Background: a humanoid robot walks, turns and dances on smooth indoor floors and needs grip and a soft landing.

Measured from the ankle axis, with the foot level:
- The sole is glued under a flat metal plate and the rim of a plastic shoe, both 66 mm below the axis.
- The floor is 76 mm below the axis.
- The shoe's half width is 13 mm at the toe end (166 ahead), 35 at 152, 42 at 134, 44 at 110 and 42 at 50 ahead; then 44 at 16 behind, 38 at 54, 26 at 79 and 9 at the heel end (89 behind).
- One foot carries up to 825 N (the 70 kg robot with 7 kg in each hand), and the robot rolls off over its toe.
- The shoe's painted edge must not take the scuffs.
- 400 a year.

Natural rubber gives grip and spring on dry floors, and moulding forms the curved underside in one shot.

The top is a plain flat face for the glue. The outline stands 0.5 mm outside the shoe along both sides, so the rubber meets a kerb or table leg before the paint does. Round the toe and heel it runs 1 mm past the shoe, to 167 mm ahead and 90 mm behind. A sole that was only widened would stop flush with the shoe there, 166 mm ahead and 89 mm behind, and the paint would take scuffs.

Thickness varies along the foot. Under the forefoot and the heel it is the full 10 mm and ends in flat areas on the floor. Between them an arch thins it to a little over 4 mm, so the weight rests on two separate areas and a small bump under the middle does not rock the robot. The underside also rises toward the toe, to about 5 mm of rubber at the tip, so the foot rolls off without catching. The heel's end lifts slightly too.

CAD program (CadQuery, mm):

```python
"""Sole."""

import math
import cadquery as cq

HIP = (135, 0, 954)  # centre of the hip roll drum
THIGH_TOP = (-20, 0, -79)  # hip yaw flange, from the hip centre
KNEE = (0, 10, -319)  # from the hip yaw flange
SHIN = 480
ANKLE_HEIGHT = HIP[2] + THIGH_TOP[2] + KNEE[2] - SHIN
DRAFT = 3  # degrees, on each side of a parting
# y, half width, underside
FOOT_ROWS = [(-166, 13, -71), (-162, 25, -72), (-152, 35, -74), (-134, 42, -76), (-110, 44, -76), (-90, 44, -76),
             (-72, 43, -76), (-50, 42, -71), (-20, 44, -70), (16, 44, -76), (38, 41, -76), (54, 38, -76),
             (68, 33, -76), (79, 26, -76), (86, 17, -75), (89, 9, -73)]
FOOT_PLATE = (-66, -57)


def even(rows, count):
    """Rows at even steps, on curves that pass through the given ones and never overshoot them."""
    steps = [math.hypot(b[0] - a[0], max(abs(v - u) for u, v in zip(a[1:], b[1:]))) for a, b in zip(rows, rows[1:])]
    rates = [[(v - u) / h for u, v in zip(a, b)] for a, b, h in zip(rows, rows[1:], steps)]
    slopes = [rates[0], *([2 * p * q / (p + q) if p * q > 0 else 0 for p, q in zip(a, b)] for a, b in zip(rates, rates[1:])), rates[-1]]
    out = []
    for i in range(count):
        s, k = i * sum(steps) / (count - 1), 0
        while k < len(steps) - 1 and s > steps[k]:
            s, k = s - steps[k], k + 1
        t, h = s / steps[k], steps[k]
        out.append([(1 + 2 * t) * (1 - t) ** 2 * a + t * (1 - t) ** 2 * h * p + t * t * (3 - 2 * t) * b + t * t * (t - 1) * h * q for a, b, p, q in zip(rows[k], rows[k + 1], slopes[k], slopes[k + 1])])
    return out


def section(y, w, high, level):
    """A row's outline in two halves that lean in from their parting."""
    a, b = 0.88, 0.45
    lean = math.tan(math.radians(DRAFT)) * high * b
    edges = []
    for d in (-high, high):
        outline = [(-w, 0), (lean - w, d * b), (-w * a, d), (w * a, d), (w - lean, d * b), (w, 0)]
        corners = [cq.Vector(u, y, level + v) for u, v in outline]
        sides = [q - p for p, q in zip(corners, corners[1:])]
        # the curve touches the middle of each inner side of its corners
        middles = [(p + q) * 0.5 for p, q in zip(corners[1:4], corners[2:5])]
        edges.append(cq.Edge.makeSpline(
            [corners[0], *middles, corners[-1]],
            tangents=[sides[0] * 2, *sides[1:4], sides[4] * 2],
            parameters=[0, 1, 2, 3, 4],
            scale=False,
        ))
    return cq.Wire.assembleEdges(edges)


def make_sole():
    """With its toe spring and arch. It stands out past the shoe: 0.5 along the sides, 1 at toe and heel."""
    rows = [(y + math.copysign(1, y), w + 0.5, FOOT_PLATE[0] + 0.8 - low) for y, w, low in FOOT_ROWS]
    sections = [section(*row, FOOT_PLATE[0] + 0.5) for row in even(rows[::-1], 36)]
    block = (
        cq.Workplane("XY")
        .box(120, 280, FOOT_PLATE[0] + ANKLE_HEIGHT, centered=False)
        .translate((-60, -180, -ANKLE_HEIGHT))
    )
    return cq.Workplane(obj=cq.Solid.makeLoft(sections)).intersect(block, clean=False)


result = make_sole()
```
